Beside the wearer's hands, a bevel pair drives each hip and knee of a walking exoskeleton; this piece covers half of it and its mirror image the other half, so that nothing over 2 mm thick gets in, a 100 N push is held, and the teeth can be inspected in place. From the pivot axis and the joint's middle plane, the gear starts 31.7 mm outboard, has 32.4 mm radius at 36.8 mm and tapers to 23.4 mm radius at 41.1 mm, with a 30 mm hub inboard of it and an end screw out to 43.8 mm; the upright pinion, 52 mm out, has 18.2 mm radius, reaches with its screw from 34 to 20.2 mm below the pivot, and stands over a fixed 40 mm sleeve, which keeps its full width up to 38.4 mm below the pivot at the knee and 36 mm at the hip. The housing offers a shelf 44 mm below, carrying 4 mm high screw heads round the sleeve, the nearest starting 42.2 mm out, a cheek 18 mm out, and a face 19 mm back with an M3 thread 13 mm out and 33.5 mm down; 40 are needed a year.

Inspection in place calls for a clear part, and 40 a year don't pay for a mould. I print it in tough clear resin, standing on its flat seam.

The 2 mm wall follows the two gears as a pair of joined drums. Inside, the large drum has 34 mm radius, 1.6 mm clear of the teeth. The small one has 20.4 mm, set by a 0.4 mm gap round the sleeve. Its hem ends 39.5 mm below the pivot, 0.5 mm above the screw heads. The widest opening is the 1.5 mm ring round the gear's hub; at the seam the halves stand 0.3 mm apart.

One screw alone would let the guard turn when pushed. So a solid foot stands on the shelf and bears against the cheek, and a 3 mm ear lies flat on the housing's rear face under the screw. Taking out that screw frees the half for greasing.

CAD program (OpenSCAD, mm):

```openscad
// Gear guard half.
// Two halves shut a bevel pair in. Each stands on the shelf and against the
// fork's cheek, so its one screw can't turn it.

$fn = 128;

CLEAR_3 = 3.4;  // clearance hole of an M3 screw
FORK_W = 36;
FORK_D = 38;
DRIVE_X = 52;  // from the joint's middle plane to the pinion's axis
GUARD_WALL = 2;
GUARD_SEAM = 0.3;
GUARD_GEAR_ROOM = [[0, 30], [34, 30], [34, 38], [18, 45.5], [0, 45.5]];  // [radius, x]
GUARD_PINION_ROOM = [[0, -39.5], [20.4, -39.5], [20.4, -31], [13, -18.5], [0, -18.5]];  // [radius, z]; it laps the sleeve, above the drive's screws
GUARD_HUB_HOLE = 33;
GUARD_FOOT = [21, 12];  // length and depth
GUARD_EAR = [13, 3];  // height and thickness
GUARD_SCREW = [13, -33.5];  // x and z on the fork
SHELF_TOP = -44;

collar = GUARD_PINION_ROOM[1][0];
hem = GUARD_PINION_ROOM[1][1];
ear_h = GUARD_EAR[0];
ear_t = GUARD_EAR[1];
x = GUARD_SCREW[0];
z = GUARD_SCREW[1];
cheek = FORK_W / 2;
back = FORK_D / 2 + ear_t;
eps = 0.01;

// Revolves a half section of [radius, z] about z, grown by a wall with round edges.
module turned(profile, wall = 0) {
    rotate_extrude()
        if (wall > 0)
            intersection() {
                offset(r = wall, $fn = 48) polygon(profile);
                translate([0, -100]) square([100, 200]);
            }
        else
            polygon(profile);
}

module rooms(wall = 0) {
    rotate([0, 90, 0]) turned(GUARD_GEAR_ROOM, wall);
    translate([DRIVE_X, 0, 0]) turned(GUARD_PINION_ROOM, wall);
}

module skins() {
    intersection() {
        rooms(GUARD_WALL);
        translate([0, GUARD_SEAM / 2, hem]) cube(100);
    }
}

module foot() {
    front = back - GUARD_FOOT[1];
    end = cheek + GUARD_FOOT[0];
    translate([0, 0, SHELF_TOP])
        linear_extrude(z + ear_h / 2 - SHELF_TOP)
            polygon([[cheek + 1, front], [end, front], [end, back], [cheek, back], [cheek, front + 1]]);
}

module ear() {
    translate([x, back, z])
        rotate([90, 0, 0])
            linear_extrude(ear_t) {
                circle(ear_h / 2);
                translate([0, -ear_h / 2]) square([cheek - x + ear_h / 2, ear_h]);
            }
}

module gear_guard_half() {
    difference() {
        union() {
            skins();
            foot();
            ear();
        }
        rooms();
        // pinion's collar
        translate([DRIVE_X, 0, SHELF_TOP - eps])
            cylinder(r = collar, h = hem - SHELF_TOP + 2 * eps);
        // gear's hub
        translate([cheek, 0, 0])
            rotate([0, 90, 0])
                cylinder(d = GUARD_HUB_HOLE, h = GUARD_GEAR_ROOM[0][1] - cheek + eps);
        // screw into the fork
        translate([x, FORK_D / 2 - eps, z])
            rotate([-90, 0, 0])
                cylinder(d = CLEAR_3 + 0.2, h = ear_t + 2 * eps);
    }
}

gear_guard_half();
```
